A regulator's plastic seat wears and has to be changed on the wall. This part holds it down. Heights are from the body's ledge on which the seat lies.

- Hold a PCTFE ring, 11 mm across with a 4 mm orifice, at exactly 3 mm thickness however hard the part is tightened.
- The body, of 316L, is threaded M16x1 from 2 to 8 mm. Above that is a pocket 17 mm wide, with an outlet channel from its side.
- A poppet nose, 2.2 mm thick, moves up and down through the middle.
- A diaphragm above may sink to 12 mm and must not touch.
- Gas passes upward through the seat, whose valve opens 3.4 mm² at most; don't throttle it further.
- Supply gas lifts the ring from below: 100 bar, 150 bar in proof.
- Oxygen, no grease, -30 to +74 °C.
- 1,500 a year, fitted and removed from above.

PCTFE creeps, so the retainer must enclose the seat and stop on metal rather than on the plastic. Its lower face lands on the body's ledge, and a recess 11 mm wide and 3 mm deep sets the seat's thickness at any tightening torque. It is turned from 316L bar, its hexagon milled, and electropolished.

Thread and lower face carry 5 µm of silver, plated after electropolishing. Bare 316L turning in a 316L body without grease would gall, so the retainer might seize when the seat is changed, and shed metal into the oxygen. The silver adds 4 x 5 = 20 µm to the pitch diameter, within the 26 µm that a 6g thread leaves free, and at most 5 µm to the depth of the recess.

At proof the gas lifts the seat with at most 15 MPa x 95 mm² = 1.43 kN. About 4.8 mm of thread is engaged. With half its cylinder counted as metal, that gives 1,430 / (0.5 x π x 14.8 x 4.8) = 13 MPa.

The 5 mm bore leaves 15.8 mm² round the nose, over four times the valve's opening. It still backs the seat to within 0.5 mm of the orifice.

An 11 mm hexagon leaves room for a socket in the 17 mm pocket. It ends at 11 mm, so even the lowest diaphragm stays 1 mm clear and gas can escape sideways.

CAD program (build123d, mm):

```python
"""Seat retainer."""

from build123d import *

PLUG_THREAD = (16, 1)  # cut to 6g; thread and lower face then get 5 µm of silver against galling
EDGE = 0.5
PLUG_HEAD_D = 12.5
PLUG_AF = 11
SEAT_D = 11
SEAT_T = 3
RETAINER_L, RETAINER_HEX_L, RETAINER_BORE = 11, 3.5, 5
CUT = Mode.SUBTRACT


def revolved(*points, mode=Mode.ADD):
    """A round feature about Z, from (diameter, height) points, closed along the axis."""
    with BuildSketch(Plane.XZ) as section:
        points = [(0, points[0][1]), *points, (0, points[-1][1])]
        Polygon(*dict.fromkeys((d / 2, z) for d, z in points), align=None)
    revolve(section.sketch, Axis.Z, mode=mode)


def boss(d, z0, z1, low=0, high=0):
    """A round step, chamfered at its low and high end."""
    revolved((d - 2 * low, z0), (d, z0 + low), (d, z1 - high), (d - 2 * high, z1))


def bore(d, z0, z1):
    revolved((d, z0), (d, z1), mode=CUT)


def milled_hexagon(z0, z1):
    with BuildSketch(Plane.XY.offset(z0)) as waste:
        Circle(PLUG_AF)
        RegularPolygon(PLUG_AF / 2, 6, major_radius=False, mode=CUT)
    extrude(waste.sketch, z1 - z0, mode=CUT)


head_z = RETAINER_L - RETAINER_HEX_L
with BuildPart() as retainer:
    boss(PLUG_THREAD[0], 0, head_z, 0.7, 0.7)
    boss(PLUG_HEAD_D, head_z, RETAINER_L, high=EDGE)
    milled_hexagon(head_z, RETAINER_L)
    bore(SEAT_D, 0, SEAT_T)
    Hole(RETAINER_BORE / 2)

result = retainer.part
```
